This is the frame of a six-legged indoor toy, 200,000 a year. With heights from a plane that rides 1 to 4 mm above the floor as the toy walks, and radii from the waist axis, it carries six links (9.8 mm wide, on 2 mm steel pins 14 mm long, radius 27.5, height 49, every 60 degrees from the front), a gearbox 15.4 mm wide that reaches down to 47.9 and stands on four ears at height 54.5 (radius 26.5, 30 degrees either side of front and rear), and a wired lamp plate at three points (radius 18.7, height 22, at -30, 90 and 210 degrees). Under each hip a 4 mm wide lower link passes inward to one of two hubs, which hang inside the frame on rods beside the gearbox; the link moves 3 mm each way and reaches up to 46.8. The body stands on a pivot of the gearbox and turns 12.5 degrees each way round the frame, with a neck of 31.3 mm radius, a groove of 34.2 at heights 56.4 to 58.7 and a 3 mm stop rib on each side, and a held leg puts about 17 N on its hip.

The frame must hold six hips, let six links through and leave its middle free for a gearbox and for the rods and hubs beside and under it. I make it an ABS bowl, open at both ends, with a deck on top. It is injection moulded and drawn downward, so deck, hip cheeks and posts come from one pull.

Each hip has two cheeks, 1.9 mm thick and 10.2 mm apart at the pin, which leaves the link 0.2 mm a side. Their lower edges flare to lead the link in. The pin holes point in several directions and would need several slides, so they are drilled in a jig.

Slots at least 10.2 mm wide and open below clear the lower links, which sweep at most 4 + 2 x 3 = 10 mm. Three posts stand between the slots and take the lamp plate's screws.

The flange is 1.5 mm thick in the 2.3 mm groove, so it steadies the body without carrying it. Two gaps of 32.5 degrees in the flange let each rib move 13.5 degrees either way, 1 degree past the stroke. A slit hook on one of the posts holds the lamp's leads.

The model, in build123d:

```python
"""Chassis."""

import math
from build123d import *

def turned(x, y, degrees):
    c, s = math.cos(math.radians(degrees)), math.sin(math.radians(degrees))
    return x * c - y * s, x * s + y * c


WALL = 1.5
DRAFT = 1.0  # degrees; ribs, bosses and bores take half
SLOPE = math.tan(math.radians(DRAFT))
PLAY = 0.2  # between mouldings
PILOT_D = 1.9
BOSS_D = 4.8
FAR = 200  # beyond every piece
NECK_R, GROOVE_R, GROOVE_Z, GROOVE_H = 31.3, 34.2, 56.4, 2.3  # of the body; its greased rim only steadies the body on the chassis
WAIST_STOP, STOP_RIB_W = 13.5, 3  # degrees to which the waist can be forced
LEGS = 6
HIP = (27.5, 49)
LINK_W = 9.8
CHEEK_T = 1.9
FORK_HALF = LINK_W / 2 + PLAY + CHEEK_T
PIN_D = 2
PIN_MOUTH = 2.5
PLATE_Z, BOWL, SLOT_TOP = 52.6, ((24.5, 52.6), (19.5, 37)), 47.5  # underside of the deck; radius, z of the bowl
DECK_TOP = PLATE_Z + 1.6
PAD_Z = DECK_TOP + 0.3  # the gearbox stands on four pads
POSTS, POST_R, POST_D, POST_END, POST_TOP = (-30, 90, 210), 18.7, 4.7, 22, 42
HOOK_X, HOOK_D, HOOK_SLIT = 15.15, 2, 1  # the lamp's leads are laid into it from the side, and kept off the lower links and their hubs
CASE_EARS = (30, 150, 210, 330)
CASE_EAR_R = 26.5
UP, DOWN = (0, 0, 1), (0, 0, -1)
CUT = Mode.SUBTRACT


def around(radius, azimuths):
    """Places on a circle; azimuth 0 is straight ahead, 90 the robot's left."""
    return [turned(0, -radius, a) for a in azimuths]


def front(y):
    """The plane at y, seen from the front: x to the right, z up."""
    return Plane((0, y, 0), x_dir=(1, 0, 0), z_dir=(0, -1, 0))


def side(x):
    """The plane at x, seen from the robot's left: y to the right, z up."""
    return Plane((x, 0, 0), x_dir=(0, 1, 0), z_dir=(1, 0, 0))


def level(z):
    return Plane.XY.offset(z)


def polygon(points, plane=Plane.XY):
    return Wire.make_polygon([plane.from_local_coords(p) for p in points])


def prism(outline, way):
    return Solid.extrude(Face(outline), way)


def block(x0, x1, y0, y1, z0, z1):
    return Solid.make_box(abs(x1 - x0), abs(y1 - y0), abs(z1 - z0), Plane((min(x0, x1), min(y0, y1), min(z0, z1))))


def rib(plane, u0, u1, v0, v1, length, slope=SLOPE / 2):
    """A rectangle on the plane, drawn along its normal; it narrows by the slope."""
    corners = lambda e: ((u0 + e, v0 + e), (u1 - e, v0 + e), (u1 - e, v1 - e), (u0 + e, v1 - e))
    near, far = ([p.from_local_coords(c) for c in corners(e)] for p, e in ((plane, 0), (plane.offset(length), slope * abs(length))))
    sides = [(near[k - 1], near[k], far[k], far[k - 1]) for k in range(4)]
    return Solid(Shell([Face(Wire.make_polygon(face)) for face in (near, far, *sides)])).fix()


def peg(at, way, length, d, slope=SLOPE / 2):
    """A round peg, boss or hole, d across at its start; it narrows by the slope."""
    plane = Plane(at, z_dir=way)
    return Solid.make_cone(d / 2, d / 2 - slope * length, length, plane) if slope else Solid.make_cylinder(d / 2, length, plane)


def boss(tip, way, length, d=BOSS_D):
    """A boss that is d across at its tip, and grows toward its root."""
    return peg(tip, way, length, d, -SLOPE / 2)


def pilot(at, way, depth, d=PILOT_D):
    """The hole for a tapping screw, with its lead-in."""
    return spun([(0, -0.01), (d / 2 + 0.35, -0.01), (d / 2, 0.4), (d / 2 - 0.6 * SLOPE * depth, depth), (0, depth)], along(at, way))


def mouth(at, way, d, bore):
    """A 90 degree lead-in, d across, to a bore."""
    return Solid.make_cone(d / 2 + 0.1, bore / 2 - 0.1, (d - bore) / 2 + 0.2, Plane(at, z_dir=way).offset(-0.1))


def along(at, way):
    """The plane for a shape that is turned about the line from `at` along `way`."""
    square = Plane(at, z_dir=way)
    return Plane(at, x_dir=square.x_dir, z_dir=square.x_dir.cross(square.z_dir))


def spun(points, plane=Plane.XZ):
    """A turned shape from its (radius, height) corners; a list among them is a smooth run."""
    runs = [[plane.from_local_coords(p) for p in (run if isinstance(run, list) else [run])] for run in points]
    edges = [Edge.make_spline(run) for run in runs if len(run) > 1]
    edges += [Edge.make_line(a[-1], b[0]) for a, b in zip(runs, runs[1:] + runs[:1]) if (a[-1] - b[0]).length > 1e-6]
    return Solid.revolve(Face(Wire(edges)), 360, Axis(plane.origin, plane.y_dir))


def pin_holes(pins):
    """Each pin is pressed through both cheeks."""
    return [peg((x, -FORK_HALF - 1, z), (0, 1, 0), 2 * FORK_HALF + 2, PIN_D, 0) for x, z in pins]


def bowl_r(z):
    (r1, z1), (r0, z0) = BOWL
    return r0 + (r1 - r0) * (z - z0) / (z1 - z0)


CHASSIS_R, FLANGE_Z = NECK_R - 0.3, GROOVE_Z + (GROOVE_H - WALL) / 2  # the flange lies free in the body's groove


def chassis_room(grow=0.0):
    """The inside of the chassis: the bowl is open at both ends."""
    top, (r, bottom) = FLANGE_Z + WALL + 1, BOWL[1]
    return spun([(0, bottom - 1), (r - WALL + grow, bottom - 1), (r - WALL + grow, bottom), (bowl_r(DECK_TOP) - WALL - 0.2 + grow, DECK_TOP - grow),
                 (CHASSIS_R - WALL + grow, DECK_TOP - grow), (CHASSIS_R - WALL + 0.1 + grow, top), (0, top)])


def spoke_slot():
    """A lower link swings through it, along x."""
    return rib(level(SLOT_TOP), 14, 26, -LINK_W / 2 - PLAY, LINK_W / 2 + PLAY, BOWL[1][1] - SLOT_TOP - 1, -SLOPE / 2)


def chassis_moulding():
    (hip_r, hip_z), bottom, gap = HIP, BOWL[1][1], LINK_W / 2 + PLAY
    with BuildSketch(front(0)) as profile:  # a cheek of the hip
        Polygon((POST_R + 1, hip_z - 3.2), (hip_r + 2.4, hip_z - 2.9), (hip_r + 2.55, PLATE_Z + 0.5), (POST_R + 1, PLATE_Z + 0.5), align=None)
        fillet(profile.vertices().sort_by(Axis.X)[-2], 2)
    outline = extrude(profile.sketch, FORK_HALF + 1, both=True, mode=Mode.PRIVATE)
    cheeks = [outline & rib(level(PLATE_Z + 1), 0, 40, *sorted((s * (gap - 0.04), s * (FORK_HALF + 0.04))), -10) for s in (1, -1)]
    funnel = prism(polygon([(s * (gap + out), hip_z - down) for s, out, down in ((-1, 1, 3.5), (1, 1, 3.5), (1, -0.2, 2), (-1, -0.2, 2))], side(hip_r - 4)), (8, 0, 0))
    cheeks = [cheek - funnel for cheek in cheeks]  # leads the link in
    posts, stop = around(POST_R, POSTS), WAIST_STOP + math.degrees(STOP_RIB_W / 2 / NECK_R)
    with BuildPart() as chassis:
        add(spun([(0, bottom), BOWL[1], BOWL[0], (CHASSIS_R - 0.1, PLATE_Z), (CHASSIS_R, FLANGE_Z), (GROOVE_R - 0.4, FLANGE_Z), (GROOVE_R - 0.4, FLANGE_Z + WALL), (0, FLANGE_Z + WALL)]))
        with BuildSketch(level(FLANGE_Z)):  # the ends of these two gaps stop the waist
            with PolarLocations(0, 2):
                Polygon((0, 0), turned(2 * GROOVE_R, 0, -stop), turned(2 * GROOVE_R, 0, stop), align=None)
            Circle(CHASSIS_R, mode=CUT)
        extrude(amount=WALL, mode=CUT)
        with PolarLocations(0, LEGS, start_angle=-90):
            add(cheeks)
            add(spoke_slot(), mode=CUT)
        add([boss((x, y, POST_END), UP, POST_TOP + 1 - POST_END, POST_D) for x, y in posts])
        add([boss((x, y, PLATE_Z - 5), UP, 6) for x, y in around(CASE_EAR_R, CASE_EARS)])
        add(chassis_room() & block(-FAR, FAR, -FAR, FAR, bottom, FAR), mode=CUT)
        add([peg((x, y, bottom), UP, POST_TOP - bottom, POST_D + SLOPE * (bottom - POST_END)) for x, y in posts])
        add([peg((HOOK_X, 0, bottom), UP, 3, HOOK_D + 2, 0), *(peg((x, y, PAD_Z), DOWN, 1, BOSS_D, 0) for x, y in around(CASE_EAR_R, CASE_EARS))])
        add([peg((HOOK_X, 0, bottom), UP, 3, HOOK_D, 0), block(HOOK_X - HOOK_SLIT / 2, HOOK_X + HOOK_SLIT / 2, -HOOK_D - 1, 0, bottom, bottom + 3)], mode=CUT)
        add([pilot((x, y, POST_END), UP, POST_TOP - POST_END - WALL) for x, y in posts], mode=CUT)
        add([pilot((x, y, PAD_Z), DOWN, 5.7) for x, y in around(CASE_EAR_R, CASE_EARS)], mode=CUT)
    return chassis.part


with BuildPart() as chassis:
    add(chassis_moulding())
    with PolarLocations(0, LEGS, start_angle=-90):
        add([*pin_holes([HIP]), mouth((HIP[0], FORK_HALF, HIP[1]), (0, -1, 0), PIN_MOUTH, PIN_D)], mode=CUT)

result = chassis.part
```
